Five power semiconductors are screwed to one heat sink at up to about 420 V from it. Design what lies between them: it must insulate, yet pass 25 W with no more than 3 K across it at any device.

Heights are from the circuit board's top, lengths from the case's front, in mm. The sink's flat face runs from 38 to 150 in length and from 3 to 30.6 in height. A bridge rectifier, 30 wide and 7 to 27 high, is centred at 55 and gives off 9 W. Four TO-247 packages, 16 wide and 3.2 to 24.2 high, are centred at 81, 100, 119 and 138; the hottest gives off 6 W. Every device has an M3 screw at height 18. A lining hangs at height 31.9. The sink reaches about 92 °C. Assembly is by hand, 20,000 sets a year.

Mica with grease would also insulate, but it means five loose pieces and a messy job by hand. I use one die-cut strip of reinforced silicone sheet, 0.3 mm thick, at 3 W/mK. It needs no grease, and the device screws hold it.

The drop across it is too high as drawn. A TO-247 gives off its heat through the bare metal on its back, about 13.5 x 16.5 mm, not through the whole package. Under the hottest one, 6 W gives 6 x 0.0003 / (3 x 0.000223) = 2.7 K in the sheet alone. Its two dry faces take about 0.4 K cm2/W together, which adds 6 x 0.4 / 2.23 = 1.1 K. That makes 3.8 K, so the strip as drawn misses the 3 K. It must be cut from reinforced silicone sheet of the same thickness at 5 W/mK, which brings the 2.7 K down to 1.6 K and the whole drop to 2.7 K. What the faces take depends on how hard the screws press, so the drop must still be measured on the first sets. The bridge has more area and stays at 2.1 K, faces included, even with the sheet as drawn.

The strip is larger than the sink's face, so that there is no short path round its edge. It is 114 mm long, 1 mm past each end, and 30 mm high, from 1 to 31 above the board. The lower edge, where the legs come down close to the sink, overlaps by 2 mm. Five 3.2 mm holes fit the M3 screws closely, and the corners are rounded to 1 mm.

CAD program (FreeCAD, mm):

```python
"""Thermal pad."""

import FreeCAD as App
import Part
from FreeCAD import Vector

SINK_X = 18
SPINE = 5
SINKS = {"Primary sink": (38, 150, (47.5, 90.5, 128.5)), "Output sink": (173.5, 208.5, (182.5, 199.5))}     # from, to, pins
SCREW_UP = 18
PAD = 0.3
PAD_OVER = 1
DEVICE_X = SINK_X + SPINE / 2 + PAD + 2.7
TO247 = [(0, y, 1.3) for y in (-5.45, 0, 5.45)]
MOUNTED = {"Bridge": ([(DEVICE_X, 55)], [(0, y, 1.3) for y in (-12.5, -2.5, 5, 12.5)]),
           "Boost diode": ([(DEVICE_X, 81)], TO247[::2]),
           "Boost MOSFET": ([(DEVICE_X, 100)], TO247),
           "MOSFET": ([(DEVICE_X, y) for y in (119, 138)], TO247),
           "Rectifier": ([(DEVICE_X, y) for y in (182.5, 199.5)], TO247[::2]),
           "Sink sensor": ([(SINK_X, y) for y in (100, 191)], [(0, y, 0.4) for y in (-0.9, 0.9)]),
           "Boost choke": ([(53, 89)], [(0, -6, 1.3), (0, 6, 1.3)]),
           "Bulk capacitor": ([(49, 112), (71, 126)], [(0, -5, 1.8), (0, 5, 1.8)]),
           "Transformer": ([(48.5, 174)], [(-10.5, -15.2, 1.3), (10.5, -15.2, 1.3), *[(x, 15.2, 1.6) for x in (-12.5, -5.5, 5.5, 12.5)]])}
DEVICE_YS = [y for name in ("Bridge", "Boost diode", "Boost MOSFET", "MOSFET", "Rectifier") for _, y in MOUNTED[name][0]]
name = "Primary sink"

y0, y1, _ = SINKS[name]
pad = Part.makeBox(PAD, y1 - y0 + 2 * PAD_OVER, 30, Vector(0, y0 - PAD_OVER, SCREW_UP - 2 - 30 / 2))
pad = pad.makeFillet(1, [e for e in pad.Edges if abs(e.tangentAt(e.FirstParameter).x) > 0.99])
holes = [
    Part.makeCylinder(1.6, PAD, Vector(0, y, SCREW_UP), Vector(1, 0, 0))
    for y in DEVICE_YS if y0 < y < y1
]

result = pad.cut(holes)
Part.show(result)
```
